On a driverless carrier for 2 t, each front swivel caster hangs from the lower edge of a 15 mm steel arm plate, and this piece joins the two. With the kingpin's axis as datum, the caster's 110 x 130 mm top plate has four holes for M10 at ±42 mm across and ±52 mm along the vehicle; the arm runs lengthwise, its middle 5 mm outboard of the axis, and ends 55 mm ahead of it. The caster carries up to 5.7 kN on wheels that trail 48 mm and swivel all round, indoors on dry concrete, and 80 pieces are needed a year.

The caster needs a flat seat, and the arm offers only a 15 mm edge. A plate welded across that edge does the job, in S355 because it must weld to the steel arm.

The hard case comes in a turn, when the wheels trail sideways. The load then stands 48 + 5 = 53 mm from the arm's middle and bends the plate with 5.7 kN x 53 mm = 0.30 kNm. The arm ends short of the plate's front edge and holds 55 + 68 = 123 mm of its 136 mm length. Over those 123 mm, 12 mm of thickness gives 2.95 cm³, so 102 MPa, which leaves the weld and the 355 MPa yield well in hand.

At 116 x 136 mm the plate stands 3 mm proud of the caster's all round, so the caster bears fully wherever its screws settle. Four plain 11 mm holes take M10 screws, whose heads stay clear of the arm. The outline is laser-cut, and the four holes are drilled.

The model, in OpenSCAD:

```openscad
// Caster pad.

$fn = 96;

CASTER_PAD = [116, 136, 12];
CASTER_HOLES = [for (u = [-42, 42], v = [-52, 52]) [u, v]];
CLEAR = 11;  // M10, ISO 273
CORNER_RADIUS = 8;
eps = 0.01;

module slab(w, h, z0, z1, radius) {
    translate([0, 0, z0])
        linear_extrude(z1 - z0)
            offset(r = radius)
                square([w - 2 * radius, h - 2 * radius], center = true);
}

module bore(d, z0, z1, at) {
    for (p = at)
        translate([p[0], p[1], z0 - eps])
            cylinder(d = d, h = z1 - z0 + 2 * eps);
}

difference() {
    slab(CASTER_PAD[0], CASTER_PAD[1], 0, CASTER_PAD[2], CORNER_RADIUS);
    bore(CLEAR, 0, CASTER_PAD[2], CASTER_HOLES);
}
```
